Two 3 mm laminate plates form the body of a cargo drone, and six of these posts hold them 42 mm apart. An M5 × 12 screw enters each end: the lower one through the plate alone, the upper one through the plate and a washer with a 1.5 mm floor. At the front pair a 3 mm thick camera bracket with 10.3 mm holes must be held at the post's top, directly under the upper plate, and one post should serve all six places. The battery above presses with up to 60 N. At the tightest place a cargo rail's side runs 7 mm from the post's axis. That makes 2,400 posts a year, for outdoor use.

A post that serves all six places needs a step for the bracket, so its top 3 mm is turned down to a 10 mm spigot. The bracket drops over it and is held between the shoulder and the upper plate. At the other four places the spigot simply carries the plate.

The body is 12 mm across, which leaves 1 mm beside the cargo rail and 3.5 mm of wall round the M5 thread. Even 60 N on one post is trivial for that section.

The lower screw reaches 12 - 3 = 9 mm into the post and the upper one 7.5 mm. Both threads are 11 mm deep, so neither screw bottoms before it clamps. The drill stops at 14.5 mm, and a solid core remains between the holes.

It is turned from 6061-T6 bar, with 0.4 mm chamfers at the ends, and anodised with the threads masked.

The part in CadQuery (millimetres):

```python
"""Standoff."""

import math
import cadquery as cq

TAP_DRILL = {3: 2.5, 4: 3.3, 5: 4.2}
DRILL_POINT = 118
LEAD_IN = 0.4
PLATE_GAP = 42
STANDOFF_D = 12
SPIGOT_D, SPIGOT_H = 10, 3  # at the top of each standoff; the front pair carries the camera's yoke
M5_THREAD, M5_DRILLED = 11, 14.5


def half_section(points):
    """The face that is revolved about z, through points (radius, height)."""
    return cq.Workplane("XZ").polyline(points).close()


def blind_hole(d, depth, core, drilled):
    """A hole up from z = 0: d across to depth, then the drill's size and its point."""
    point = core / 2 / math.tan(math.radians(DRILL_POINT / 2))
    steps = [(d / 2, depth), (core / 2, depth)] if d != core else []
    return half_section(
        [(0, 0), (d / 2, 0), *steps, (core / 2, drilled), (0, drilled + point)]
    ).revolve(360, (0, 0, 0), (0, 1, 0))


r, spigot, shoulder, e = STANDOFF_D / 2, SPIGOT_D / 2, PLATE_GAP - SPIGOT_H, LEAD_IN
hole = blind_hole(5, M5_THREAD, TAP_DRILL[5], M5_DRILLED)
standoff = (
    half_section([
        (0, 0), (r - e, 0), (r, e), (r, shoulder), (spigot, shoulder),
        (spigot, PLATE_GAP - e), (spigot - e, PLATE_GAP), (0, PLATE_GAP),
    ])
    .revolve(360, (0, 0, 0), (0, 1, 0))
    .cut(hole)
    .cut(hole.rotate((0, 0, 0), (1, 0, 0), 180).translate((0, 0, PLATE_GAP)))
)

result = standoff
```
